The controller of a mains supply draws 12 V at 50 mA from a small winding of four turns on the transformer. Please design it.

It lies on tape 18.7 mm in diameter, between flanges 8.5 mm apart, and may build up to 0.85 mm before the next tape. From the coil's axis and the lower flange's upper face, its pins stand at x 15.25, y -13.97 for the start and y -3.81 for the finish. Joints lie 4.4 to 6.1 mm below that face. The start may use a 4 mm slot in the flange, centred on the +x axis. The finish has a 1.2 mm groove at y -6.35. The pins stand in a rail that ends at x 17, with its top 1.2 mm and its underside 3.4 mm below that face. The slot runs on through the rail, and the rail's outer edge has a notch 1.4 mm wide and 2 mm deep in line with the groove.

Make it for 300,000 transformers a year.

Current decides nothing here. At 50 mA any wire that survives the winding machine is ample, so I take enamelled copper of 0.3 mm, 0.34 over the enamel, two in hand. The pair has 0.14 mm² and runs at 0.35 A/mm².

Two turns go up and two come back, which brings both ends to the lower flange where the slot and the groove are. A layer with its climb needs 2.0 mm of the 8.5 mm width, so there is room to spread the turns. The two layers build 0.75 mm with a tenth for bulk, under the 0.85 mm allowed.

The start goes down the slot and round to the far pin. The finish drops through its groove, runs outward and turns back to the near pin. Each pair is drawn as one round lead with the same copper.

The model, in build123d:

```python
"""Auxiliary winding. The coil's axis is z, and the lower flange's upper face is at z = 10.2."""

from math import sqrt
from build123d import *

HALF_HEIGHT = 10.3
CORE_Z = 4.3
WINDOW_HEIGHT = 11.5
BACK = HALF_HEIGHT - WINDOW_HEIGHT / 2
TUBE_D = 16.5
FLANGE, CHANNEL, CHANNEL_DRAFT = 1.2, 8.8, 0.15  # walls that phenolic fills; the channel narrows toward the slides' parting
RAIL_TOP = 9
FLANGE_Z = CORE_Z + BACK
ROW_SPACING, PITCH, MIDDLE_PITCH = 30.5, 5.08, 7.62
PIN_D = 0.8
ROW_X = ROW_SPACING / 2
INNER_Y, MIDDLE_Y, OUTER_Y = (MIDDLE_PITCH / 2 + k * PITCH for k in range(3))
INNER_NOTCH_Y = INNER_Y + PITCH / 2
AUXILIARY_PINS = [(ROW_X, -OUTER_Y), (ROW_X, -INNER_Y)]
LOOP_Z, LOOP_END = 5.8, 4.1  # each lead's turns on its pin, clear of the board; only they are stripped and soldered
INNER, AUXILIARY, SECONDARY, OUTER = range(4)
LAYERS = [2, 2, 2, 1]  # with one pitch for the climb, a layer is 5.4, 2, 8 and 5.4 wide
STRANDS = [1, 2, 2, 1]  # wires in hand
WIRE = [0.4, 0.3, 0.6, 0.4]  # bare copper
COVERED = [0.45, 0.34, 0.8, 0.45]  # over the enamel, or the secondary's triple insulation
BULK, TAPE = 1.1, 0.1  # a wound layer stands a tenth higher than its wire
BUILDS = [BULK * layers * d for layers, d in zip(LAYERS, COVERED)]
LAYER_R = [TUBE_D / 2 + sum(BUILDS[:k]) + k * TAPE for k in range(4)]
COIL_Z, COIL_WIDTH = FLANGE_Z + FLANGE + CHANNEL_DRAFT, CHANNEL - 2 * CHANNEL_DRAFT
COIL_TOP = COIL_Z + COIL_WIDTH
THIN_SLEEVE = (1, 0.7)
AUXILIARY_LEAD = WIRE[AUXILIARY] * sqrt(STRANDS[AUXILIARY])
RUN_IN = 2.5
ROOT = 0.6
ROOT_Z = COIL_Z + ROOT
THIN_Z = RAIL_TOP + THIN_SLEEVE[0] / 2
AUXILIARY_START = [(9.6, -1.45, ROOT_Z), (9.6, -1.45, 8.6), (13.6, -1.45, 8.2), (13.6, -1.6, 5.1)], 1, 300
AUXILIARY_FINISH = [(7.5, -INNER_NOTCH_Y, ROOT_Z), (7.5, -INNER_NOTCH_Y, THIN_Z), (17.3, -INNER_NOTCH_Y, THIN_Z)], [0.6, 2, 0.8], 95


def lead(way, pin, wire, top=LOOP_Z, end=LOOP_END):
    """The centre line of a lead: along its way, then down round its pin."""
    corners, bends, heading = way
    loop = Helix(1.1 * wire, top - end - wire, (PIN_D + wire) / 2 - 0.01, direction=(0, 0, -1), lefthand=True)
    loop = Location((*pin, top - wire / 2), heading + 90) * loop
    return FilletPolyline(*corners, loop @ 0 - (loop % 0) * RUN_IN, loop @ 0, radius=bends) + loop


def swept(path, d, bore=0):
    with BuildPart() as part:
        with BuildSketch(Plane(path @ 0, z_dir=path % 0)):
            Circle(d / 2)
            if bore:
                Circle(bore / 2, mode=Mode.SUBTRACT)
        sweep(path=path)
    return part.part


auxiliary_start, auxiliary_finish = (lead(way, pin, AUXILIARY_LEAD) for way, pin in zip((AUXILIARY_START, AUXILIARY_FINISH), AUXILIARY_PINS))
r = LAYER_R[AUXILIARY]
build = BUILDS[AUXILIARY]
z = COIL_Z
top = COIL_TOP
wires = [swept(path, AUXILIARY_LEAD) for path in (auxiliary_start, auxiliary_finish)]

with BuildPart() as part:
    with BuildSketch(Plane.XY.offset(z)):
        Circle(r + build)
        Circle(r, mode=Mode.SUBTRACT)
    extrude(amount=top - z)
    for wire in wires:
        add(wire)

result = part.part
```
